This is the undriven side of a robot's thigh. Datum: lift axis, x outward, y up; depth is measured from the leg's middle plane, mm.

- Turns on a bush 8 across at the datum, whose 10 mm cap, 1 thick, bears on the outside at depth 23.7. Inside, a washer 11 across sits on the hip round the same axis, with its face at depth 20.9.
- Holds a knee servo, tail up, axis at (71.5, -40.5), face at depth 16. M2 nuts fit 13.5 either side of x = 71.5 at y = -18 and -10, and 8 either side at y = -4.5. Guides 19.4 wide stand proud of that face up to y = -8.3.
- The hip passes at depth 20.5 out to 39 from the datum, then 19.5 out to 53.
- A lead of three 1.3 mm wires, with a 9.4 x 4 plug, comes along the outside. It must pass inside the thigh, then out again above the knee servo to its socket.
- Shares a foot load of 22 N with the driven side.

The hip fixes the inner face: at depth 21 it passes by 0.5 mm, and its washer by 0.1 mm. The plate is 3.5 mm thick, printed flat in PLA on its outer face. A 5 mm pad bridges the step down to the knee servo, with a notch for the guides. The screws are sunk 5 mm so that short ones reach the nuts.

The bush runs in an 8.3 mm hole with a recess for its cap.

The lead enters by a window of 11 x 8.5 mm and leaves by a 12 mm hole above the servo; both pass the plug. Between them it would lie in the hip's way, so its first 17 mm run in a duct 2.3 mm deep, which leaves 1.2 mm of plate behind. The duct is 4.6 mm wide for three wires side by side. Its mouth is only 1.1 mm, so each 1.3 mm wire is pressed in and stays. A ramp leads them out.

The model, in build123d:

```python
"""Femur idler plate. Origin on the lift axis, in the leg's middle plane; x points outward, y up, and depth runs toward -z."""

import math
from build123d import *

KNEE_OUT, KNEE_DROP = 71.5, 40.5
CASE_FACE = 16
SIDE_HOLES, SIDE_ROW = (6.5, 14.5, 22.5, 30.5), 13.5
TAIL_HOLE, TAIL_ROW = 36, 8
BULGE_W = 19.4
BULGE_TO = 32.2
HORN_FACE = 21
HORN_PCD = 16
BUSH_D = 8
BUSH_CAP_D = 10
BUSH_CAP_T = 1
M2_CLEAR = 2.3
M2_BORE = 4.2
PLAY, EDGE = 0.3, 0.5
ARM_T = 3.5  # thickness of the plate
FEMUR_OUTLINE = [(1.5, 1.8, 13.5), (28, -2, 25.3), (60, -61.5, -40), (87.5, -20.5, 1), (76.5, 4.3, 12), (68, -1.7, 18), (35, 10.7, -15)]
EAR_HOLE_D, EAR_HOLE_UP = 12, 6  # like the window, it passes a bus plug
WINDOW_AT, WINDOW_W, WINDOW_H = (32.5, -13.5), 11, 8.5
DUCT_AT, DUCT_ANGLE, DUCT_L, DUCT_RAMP = (WINDOW_AT[0] + WINDOW_W / 2, WINDOW_AT[1] + 1), 35, 17, 6  # the knee lead's duct in the idler plate
DUCT_W, DUCT_DEPTH, DUCT_SIDE, DUCT_SLIT, DUCT_LIP, DUCT_LIP_W = 4.6, 2.3, 0.7, 1.1, 0.6, 6.4
DIMPLE = 0.5
PAD_W, PAD_FROM, PAD_TO = 34, -21.5, -1


def belt(circles):
    """The face inside a band of lines and arcs laid anticlockwise round the circles."""
    runs = []
    for (x0, y0, r0), (x1, y1, r1) in zip(circles, circles[1:] + circles[:1]):
        a = math.atan2(y1 - y0, x1 - x0) - math.asin((r1 - r0) / math.hypot(x1 - x0, y1 - y0))
        runs.append((Vector(x0 + r0 * math.sin(a), y0 - r0 * math.cos(a)), Vector(x1 + r1 * math.sin(a), y1 - r1 * math.cos(a))))
    edges = []
    for (start, end), (onward, _) in zip(runs, runs[1:] + runs[:1]):
        edges += [Edge.make_line(start, end), Edge.make_tangent_arc(end, (end - start).normalized(), onward)]
    return Face(Wire(edges))


def outline(points):
    """A polygon, anticlockwise whichever way its corners are listed."""
    area = sum(a[0] * b[1] - a[1] * b[0] for a, b in zip(points, points[1:] + points[:1]))
    return Face(Wire.make_polygon([Vector(*p) for p in (points if area > 0 else points[::-1])]))


def level(z):
    return Plane.XY.offset(z)


def rail_holes():
    """Each hole of a servo's rails, and the way that its nut pocket opens."""
    return [(x, s * SIDE_ROW, s * 90) for x in SIDE_HOLES for s in (1, -1)] + [(TAIL_HOLE, s * TAIL_ROW, 0) for s in (1, -1)]


def femur_blank():
    """What both femur plates share. Origin on the lift axis; x points outward, y up and z away from the servos."""
    outer, notch = HORN_FACE + ARM_T, BULGE_W + 2 * PLAY
    with BuildPart() as plate:
        with BuildSketch(level(HORN_FACE)):
            add(belt(FEMUR_OUTLINE))
            with Locations((KNEE_OUT, EAR_HOLE_UP)):
                Circle(EAR_HOLE_D / 2, mode=Mode.SUBTRACT)
            with Locations(WINDOW_AT):
                RectangleRounded(WINDOW_W, WINDOW_H, 1, mode=Mode.SUBTRACT)
        extrude(amount=ARM_T)
        chamfer(plate.edges().group_by(Axis.Z)[-1], EDGE)
        with BuildSketch(level(CASE_FACE)) as pad:
            left, right = KNEE_OUT - PAD_W / 2, KNEE_OUT + PAD_W / 2
            add(outline([(left, PAD_FROM), (right, PAD_FROM), (right, PAD_TO - 7), (right - 6, PAD_TO), (left + 6, PAD_TO), (left, PAD_TO - 7)]))
            fillet(pad.vertices(), 2)
        extrude(amount=HORN_FACE - CASE_FACE)
        with BuildSketch(level(CASE_FACE)):
            with Locations((KNEE_OUT, (BULGE_TO + PLAY) / 2 - KNEE_DROP)):
                RectangleRounded(notch, BULGE_TO + PLAY, 1)
        extrude(amount=outer - CASE_FACE, mode=Mode.SUBTRACT)
        # AX-12A rail holes
        with Locations(*[(KNEE_OUT - y, x - KNEE_DROP, outer) for x, y, _ in rail_holes() if x >= SIDE_HOLES[2]]):
            CounterBoreHole(M2_CLEAR / 2, M2_BORE / 2, HORN_FACE - CASE_FACE, outer - CASE_FACE)
    return plate.part


DUCT = Pos(*DUCT_AT, -HORN_FACE) * Rot(0, 0, DUCT_ANGLE)

blank = femur_blank()
with BuildPart() as plate:
    add(mirror(blank, Plane.XY, mode=Mode.PRIVATE))
    with Locations(Plane((0, 0, -HORN_FACE - ARM_T), z_dir=(0, 0, -1))):  # Robotis idler bush
        CounterBoreHole(BUSH_D / 2 + PLAY / 2, BUSH_CAP_D / 2 + PLAY, BUSH_CAP_T, ARM_T)
        with PolarLocations(HORN_PCD / 2, 4):
            Hole(M2_CLEAR / 2, DIMPLE)
    # The hip sweeps past the inner face up to 53 from the axis. That far the knee lead lies sunk in a duct,
    # its three wires pressed in one by one between two lips
    mouth = Plane(DUCT * Plane.YZ.offset(-DUCT_W / 2).location)
    with BuildSketch(mouth):
        Rectangle(DUCT_LIP_W, DUCT_LIP, align=(Align.CENTER, Align.MIN))
    extrude(amount=DUCT_W / 2 + DUCT_L)
    half, neck = DUCT_W / 2, DUCT_SLIT / 2
    side = [(half, -DUCT_DEPTH), (half, DUCT_SIDE - DUCT_DEPTH), (neck, DUCT_SIDE - DUCT_DEPTH + half - neck), (neck, DUCT_LIP)]
    with BuildSketch(mouth):
        add(outline(side + [(-x, y) for x, y in side[::-1]]))
    extrude(amount=DUCT_W / 2 + DUCT_L, mode=Mode.SUBTRACT)
    with BuildSketch(Plane(DUCT * Plane.XZ.location)):
        add(outline([(DUCT_L, -DUCT_DEPTH), (DUCT_L + DUCT_RAMP, 0), (DUCT_L, 0)]))
    extrude(amount=half, both=True, mode=Mode.SUBTRACT)
    with BuildSketch(level(-HORN_FACE)):
        with Locations(WINDOW_AT):
            RectangleRounded(WINDOW_W, WINDOW_H, 1)
    extrude(amount=DUCT_LIP, mode=Mode.SUBTRACT)

result = plate.part
```
